- Holds the bearing on which a robot's hand rolls, ±150 degrees, in front of a small servo.
- Datum: the roll axis, at the servo's front face.
- Servo: four M2.5 threads, 18 and 30 mm to one side of the axis, ±10 mm across.
- Bearing: 20 by 32 by 7 mm, from 4 to 11 mm ahead of the face. The hub inside it has a collar of 23 mm diameter behind the bearing.
- The hand's back turns 12 mm ahead of the face.
- A 3 mm lead must cross from servo side to hand and wind up with the roll. Its plug needs a 12 mm hole, which then takes a slit grommet for a 3 mm panel.
- A sleeve's cuff, 79 mm wide inside, closes on the rim's two sides over 2.5 mm of hook tape.
- Tilting moment: up to 2.2 N m.
- One needed each year.

The bearing wants a true round seat, and the lead wants empty space round it. A turned part gives both: a thin flange with a narrow boss. I use 6061-T6 bar, and anodise it black with the seat masked.

The boss is 36 mm across, which leaves 2 mm of wall round the bearing. A lip with a 29 mm bore stops the outer ring and clears the hub's collar. The flange is 4 mm thick, so 8 mm remains up to the hand, and the lead lies there as a loose coil round the boss.

The rim is 74 mm, which with the tape fills the cuff's width. The inner pair of servo screws lies 20.6 mm from the axis, so their heads just clear the boss. The lead's 12 mm hole sits 27 mm out, and the flange is thinned to 3 mm there for the grommet. Four more 12 mm windows share its circle.

The model, in CadQuery:

```python
"""Wrist ring."""

import math
import cadquery as cq


def circle_of(d, count, start=45):
    return [(d / 2 * math.cos(a), d / 2 * math.sin(a)) for a in (math.radians(start + 360 * k / count) for k in range(count))]


PLATE = 3
CLEAR = {2: 2.2, 2.5: 2.9, 3: 3.4, 4: 4.5, 5: 5.5, 6: 6.6, 10: 10.5}
PRESS_FIT = 0.01
SLIT_HOLE = 12
SLIT_FLANGE = 14
SMALL_FRONT_HOLES = [(u, v) for u in (18, 30) for v in (-10, 10)]
RING_D = 74
RING_H = 11
RING_SEAT = 32 - PRESS_FIT
RING_LIP_D = 29
THIN_BEARING_W = 7
WRIST_FLANGE, WRIST_BOSS, WRIST_WINDOW = 4, 36, 12  # the gripper's lead coils round the boss
_, WRIST_VIA, *WRIST_WINDOWS = circle_of(54, 6, 0)


ring = (
    cq.Workplane("XY")
    .circle(RING_D / 2)
    .extrude(WRIST_FLANGE)
    .faces(">Z")
    .workplane()
    .circle(WRIST_BOSS / 2)
    .extrude(RING_H - WRIST_FLANGE)
    .faces(">Z")
    .edges()
    .chamfer(0.3)
)

# A bore with its lead-in
ring = (
    ring.faces(">Z")
    .workplane()
    .cboreHole(RING_LIP_D, RING_SEAT, THIN_BEARING_W)
    .faces(">Z")
    .edges(cq.selectors.RadiusNthSelector(0))
    .chamfer(0.4)
)

ring = (
    ring.copyWorkplane(cq.Workplane("XY", origin=(0, 0, WRIST_FLANGE)))
    .pushPoints(SMALL_FRONT_HOLES)
    .hole(CLEAR[2.5])
    .pushPoints(WRIST_WINDOWS)
    .hole(WRIST_WINDOW)
    .pushPoints([WRIST_VIA])
    .hole(SLIT_HOLE)
)

ring = (
    ring.copyWorkplane(cq.Workplane("XY"))
    .pushPoints([WRIST_VIA])
    .circle((SLIT_FLANGE + 1) / 2)
    .cutBlind(WRIST_FLANGE - PLATE)  # thinned for the grommet
)

result = ring
```
